Between an actuator's body and its motor mount sits a block that also takes the screw's thrust. The body's rear face is the datum.

- Body: four M4 threads on a 25.5 mm square, for M4 × 16 screws with 6.5 mm in the body.
- Bearing holder: 26.96 in diameter, standing 5 out of the body.
- Bearings: 19 outside, ending at 5.5. A ring, M20 × 1 and 5 long, is screwed against them from the rear with 4 N m.
- Coupling: 16 in diameter, from 11 backwards. Its M3 set screw, at 14, faces the cable side and needs a key.
- Motor mount: face at 16.5, 22 mm H7 bore, four M2.5 screws reaching 5 in, on 14 × 25.
- Thrust 130 N.
- The machine's mounting plane lies 18 below the axis.
- 3,000 a year.

I start from slices of hollow square extrusion in 6063-T6 and mill both ends. The section is 34.5 square, which holds the screw heads and stays 0.75 above the mounting plane.

At the front a 27 mm seat, 6 deep, centres the block on the bearing holder. The holder ends 1 mm short of its floor, so the block seats on the body alone. The M20 × 1 thread follows, and behind it a 20.2 bore lets the clamping ring in from the rear.

That ring pushes back with about 1,000 N at 4 N m. Four M4 screws in 7 mm deep counterbores resist it, each with about 1,900 N at 1.5 N m. The counterbores leave 0.85 mm to the outside.

A 2 mm spigot, 21.96 in diameter, locates the motor mount. A 3 mm hole in the cable side at 14 lets a key reach the set screw. The block is anodised.

CAD program (CadQuery, mm):

```python
"""Motor block."""

import cadquery as cq

SLIP = 0.04  # what comes off a spigot
LEAD_IN = 0.3  # chamfer on seats and spigots
M2_5 = 2.5
M4_CLEAR, M4_SINK = 4.3, 7.3
BODY_L = 168.5
CORNER_PITCH = 25.5  # four M4 screws, through the block into the body's rear face
FRONT_SEAT_D = 27
REAR_SEAT_D = FRONT_SEAT_D
CLAMP_D = 20
HUB_X = 179.5
HUB_L = 6
BLOCK_X = BODY_L
BLOCK_L, BLOCK_W, BLOCK_R = 16.5, 34.5, 2
BLOCK_SEAT_L, BLOCK_THREAD_END, BLOCK_BORE, BLOCK_SINK_DEPTH = 6, 11.5, 20.2, 7
BLOCK_SPIGOT_L = 2
KEY_HOLE_D, KEY_HOLE_Z = 3, HUB_X + HUB_L / 2 - BLOCK_X
ADAPTER_SCREWS = (14, 25)  # pitches
BLOCK_TAP_L, BLOCK_DRILL_L = 6, 7.5
PILOT_D = 22


def tapped_hole(places, d, pitch, thread, drilled):
    """A blind tapped hole down from each place: the thread at its major diameter, then the tap drill."""
    threads = places.circle(d / 2).extrude(-thread, combine=False)
    drills = places.circle((d - pitch) / 2).extrude(-drilled, combine=False)
    return threads.union(drills)


spigot, end = PILOT_D - SLIP, BLOCK_L + BLOCK_SPIGOT_L
block = (
    cq.Workplane("XY")
    .rect(BLOCK_W, BLOCK_W)
    .extrude(BLOCK_L)
    .edges("|Z")
    .fillet(BLOCK_R)
    .faces(">Z")
    .workplane(origin=(0, 0, 0))
    .circle(spigot / 2)
    .extrude(BLOCK_SPIGOT_L)
    # the bearing stopper's thread
    .faces(">Z")
    .workplane(origin=(0, 0, 0))
    .cboreHole(CLAMP_D, BLOCK_BORE, end - BLOCK_THREAD_END)
    .faces("<Z")
    .workplane(origin=(0, 0, 0))
    .circle(REAR_SEAT_D / 2)
    .cutBlind(-BLOCK_SEAT_L)
)
block = block.faces("<Z").edges(cq.selectors.RadiusNthSelector(-1)).chamfer(LEAD_IN)
block = block.faces(">Z").edges(cq.selectors.RadiusNthSelector(-1)).chamfer(LEAD_IN)
block = (
    block.faces(">Z")
    .workplane(offset=-BLOCK_SPIGOT_L, origin=(0, 0, 0))
    .rarray(CORNER_PITCH, CORNER_PITCH, 2, 2)
    .cboreHole(M4_CLEAR, M4_SINK, BLOCK_SINK_DEPTH)
)
adapter_places = cq.Workplane("XY", origin=(0, 0, BLOCK_L)).rarray(*ADAPTER_SCREWS, 2, 2)
block = block.cut(tapped_hole(adapter_places, M2_5, 0.45, BLOCK_TAP_L, BLOCK_DRILL_L))

# lets a key reach the hub's set screw
key_hole = cq.Workplane("YZ", origin=(0, 0, KEY_HOLE_Z)).circle(KEY_HOLE_D / 2).extrude(-BLOCK_W)

result = block.cut(key_hole)
```
